- Supports the free end of a pivot shaft in one ear of a fork, and clamps the bearings on that shaft.
- Distances run along the shaft from the fork's middle. The ear reaches from 37 to 60 mm and has a 52 mm H7 bore; the sleeve enters from outside.
- The shaft's nose is 39.99 mm thick, tapers over its last 4 mm and ends at 42, with an M12 thread in its end.
- The last bearing's inner ring has its back at 23 and must be pressed inward by the M12 screw. The fork must not be squeezed.
- A seal for a 50 mm shaft sits round the sleeve between 25 and 33; its lip runs on the sleeve at about 27.
- Load: 26 kN sideways at peak.
- Two for each robot, 2,000 a year. Greased inside, splashed outside.

The sleeve has to slide, so that the screw's force goes into the bearing and not into the fork. It fits the ear with 0.03 mm of play, and its 72 mm head stops 1 mm short of the ear's face.

Outside there are two steps. The inner one is 49.97 mm, for the seal; the outer one is 51.97, for the ear. The seal's track therefore passes through the ear's bore without being scratched. A 3 mm cone at its tip opens the lip.

Inside, a 40.03 mm bore holds the shaft's nose over about 15 mm: 26 kN / (40 × 15) = 43 MPa on average. The ear's middle lies 18 mm farther out than the middle of this hold, so 26 kN × 18 mm = 468 N m also tilts the sleeve on the nose. If the nose alone bears that, its edges see 6 × 468,000 / (40 × 15²) = 312 MPa more, 355 in all. Quenched and tempered, 42CrMo4 yields at about 650 MPa in this thickness, so it holds. An 8 mm floor carries the screw's head, which lies sunk in a 24 mm bore. The nose ends 2 mm short of this floor, so the screw always pulls the sleeve against the bearing.

I turn it from 42CrMo4, with bore and outside in one chucking so that they run true. Only the head is painted.

The part in CadQuery (millimetres):

```python
"""Rod sleeve."""

import math
import cadquery as cq

LEAD_IN = 0.6
SLIP = 0.03
CLEAR_M12 = 13.5
B32008_BORE, B32008_WIDTH = 40, 19
SEAL_50_BORE = 50
PIVOT_D = 52
SEAL_LEAD = 3  # the cone that opens a seal's lip: its length, and its rise on the diameter
SLEEVE_FLOAT = 1
CLEVIS_IN = 37
CLEVIS_OUT = 60
ROD_SHOULDER = 4


def turned(profile):
    """A solid of revolution about Z, from (diameter, z) corners."""
    points = [(0, profile[0][1]), *[(d / 2, z) for d, z in profile], (0, profile[-1][1])]
    return cq.Workplane("XZ").polyline(points).close().revolve(360, (0, 0, 0), (0, 1, 0))


def shaft(*steps):
    """The outline of steps (diameter, from, to) that grow from the first end on, each with its lead-in."""
    points = []
    for d, a, b in steps:
        points += [(d - 2 * LEAD_IN, a), (d, a + LEAD_IN), (d, b)]
    d, a, b = steps[-1]
    return points[:-1] + [(d, b - LEAD_IN), (d - 2 * LEAD_IN, b)]


def bore(d, a, b):
    return [(d + 2 * LEAD_IN, a), (d, a + math.copysign(LEAD_IN, b - a)), (d, b)]


def seal_track(seal_bore, a, b):
    """The step that a lip runs on; it enters the seal at a."""
    d = seal_bore - SLIP
    return [(d - SEAL_LEAD, a), (d, a + SEAL_LEAD), (d, b)]


def pivot_sleeve(inner, fork, shoulder):
    """It slides in its ear, its head clear of the fork; the M12 draw screw clamps the bearings' inner rings with it."""
    back, head = shoulder + B32008_WIDTH, fork + SLEEVE_FLOAT
    outside = seal_track(SEAL_50_BORE, back, inner) + shaft((PIVOT_D - SLIP, inner, head), (72, head, head + 4))
    draw_screw = cq.Workplane("XY", origin=(0, 0, back)).circle(CLEAR_M12 / 2).extrude(fork - back - 6)
    return (
        turned(outside)
        .cut(turned(bore(B32008_BORE + SLIP, back, fork - 16)))
        .cut(turned(bore(24, head + 4, fork - 8)))
        .cut(draw_screw)
    )


result = pivot_sleeve(CLEVIS_IN, CLEVIS_OUT, ROD_SHOULDER)
```
